One rotor at the joint of a waste screen is driven by a single no. 100 roller chain (pitch 31.75 mm, rollers 19.05 mm, inside width 19.05 mm) from a neighbour with 20 teeth, and must keep the same speed. Design its chain wheel. The shaft is 55 mm, with a 16 x 10 x 80 key centred 46.5 mm from its end and sunk 6 mm. There is no shoulder behind the wheel. The chain runs 58.75 mm from the shaft's end, and a guard leaves 150 mm of radius. A jam can bring 830 Nm. The machine's other sprockets, 440 a year, have 70 mm bores and places for two chains 50 mm apart. Only 20 of this one are needed a year, for a dusty hall.

Equal speed means 20 teeth. With just 20 wheels a year, I keep the blank and cutters of the 440 others and change only bore and keyway. The wheel therefore has two rows of teeth, 50 mm apart; the chain uses the inner one, and the outer runs empty.

It is turned from C45, the teeth are cut and induction hardened, and the keyway is broached. The teeth are 17.5 mm wide for a 19.05 mm chain, with bevelled tips that lead the links on.

The hub is 120 mm across and 91.5 mm long, so it covers the whole key. In a jam the key carries 830 / 0.0275 = 30 kN on 64 x 4 mm, or 118 MPa.

Since no shoulder holds the wheel, an M12 set screw between the rows bears on the key.

The model, in FreeCAD:

```python
"""Joint sprocket. z runs along the shaft toward its end, which lies at z = 33.75; z = 0 is midway between the two rows."""

from math import cos, radians, sin
import FreeCAD as App
import Part
from FreeCAD import Vector

CHAIN_PITCH = 31.75
TEETH, SPROCKET_D, TOOTH_W = 20, 218, 17.5
GAP_R, SEAT_ANGLE, TOOTH_R = 9.7, 125, 70  # tooth gap to ISO 606: radius and angle of the roller's seat, radius of the flanks
TOOTH_LEAD = (7, 2)  # radial and axial size of the bevel that leads a tooth into the chain
ROW_PITCH = 50
HUB_D = 120
SET_SCREW_D = 12
HUB_X, SPROCKET_X, SPROCKET_L = 786, 810, ROW_PITCH + TOOTH_W  # where the hub and the teeth begin, from the middle of the rotor; length over the two rows
SPROCKET_MID, SPROCKET_END = SPROCKET_X + SPROCKET_L / 2, SPROCKET_X + SPROCKET_L
PITCH_R = CHAIN_PITCH / 2 / sin(radians(180 / TEETH))
JOINT_D = 55
SHAFT_CHAMFER = 1.5
JOINT_KEY = (16, 10, 80, 6, 4.3)


def spaced(count, pitch):
    return [(k - (count - 1) / 2) * pitch for k in range(count)]


def polar(radius, angle, centre=(0, 0)):
    return centre[0] + radius * cos(radians(angle)), centre[1] + radius * sin(radians(angle))


def tooth_flank(side, sweep=14):
    """One flank of the gap on +x: its foot at the roller's seat, its middle, and its end beyond the tips."""
    centre = polar(GAP_R + TOOTH_R, 180 - side * SEAT_ANGLE / 2, (PITCH_R, 0))
    return [Vector(*polar(TOOTH_R, side * (turn - SEAT_ANGLE / 2), centre), -SPROCKET_L) for turn in (0, sweep / 2, sweep)]


def tooth_gap():
    (foot_1, middle_1, end_1), (foot_2, middle_2, end_2) = tooth_flank(-1), tooth_flank(1)
    outline = Part.Wire([
        Part.Arc(end_1, middle_1, foot_1).toShape(),
        Part.Arc(foot_1, Vector(PITCH_R - GAP_R, 0, -SPROCKET_L), foot_2).toShape(),
        Part.Arc(foot_2, middle_2, end_2).toShape(),
        Part.LineSegment(end_2, end_1).toShape(),
    ])
    return Part.Face(outline).extrude(Vector(0, 0, 2 * SPROCKET_L))


bore = JOINT_D
key = JOINT_KEY

tip, lead, side = SPROCKET_D / 2, *TOOTH_LEAD
hub_start, hub_length = HUB_X - SPROCKET_MID, SPROCKET_END - HUB_X
wheel = Part.makeCylinder(HUB_D / 2, hub_length, Vector(0, 0, hub_start))
for z in spaced(2, ROW_PITCH):
    low, high = z - TOOTH_W / 2, z + TOOTH_W / 2
    points = [(0, low), (tip - lead, low), (tip, low + side), (tip, high - side), (tip - lead, high), (0, high), (0, low)]
    profile = Part.Face(Part.makePolygon([Vector(x, 0, height) for x, height in points]))
    row = profile.revolve(Vector(0, 0, 0), Vector(0, 0, 1), 360)
    wheel = wheel.fuse(row)
wheel = wheel.removeSplitter()

wheel = wheel.cut(Part.makeCylinder(bore / 2, hub_length + 2, Vector(0, 0, hub_start - 1)))
bore_edges = [e for e in wheel.Edges if isinstance(e.Curve, Part.Circle) and abs(e.Curve.Radius - bore / 2) < 1e-6]
wheel = wheel.makeChamfer(SHAFT_CHAMFER, bore_edges)

gap = tooth_gap()
for k in range(TEETH):
    wheel = wheel.cut(gap.rotated(Vector(0, 0, 0), Vector(0, 0, 1), k * 360 / TEETH))

keyway = Part.makeBox(bore / 2 + key[4], key[0], 2 * SPROCKET_L, Vector(0, -key[0] / 2, -SPROCKET_L))
set_screw = Part.makeCylinder(SET_SCREW_D / 2, HUB_D, Vector(0, 0, 0), Vector(1, 0, 0))  # tapped M12, over the key

result = wheel.cut(keyway).cut(set_screw)
Part.show(result)
```
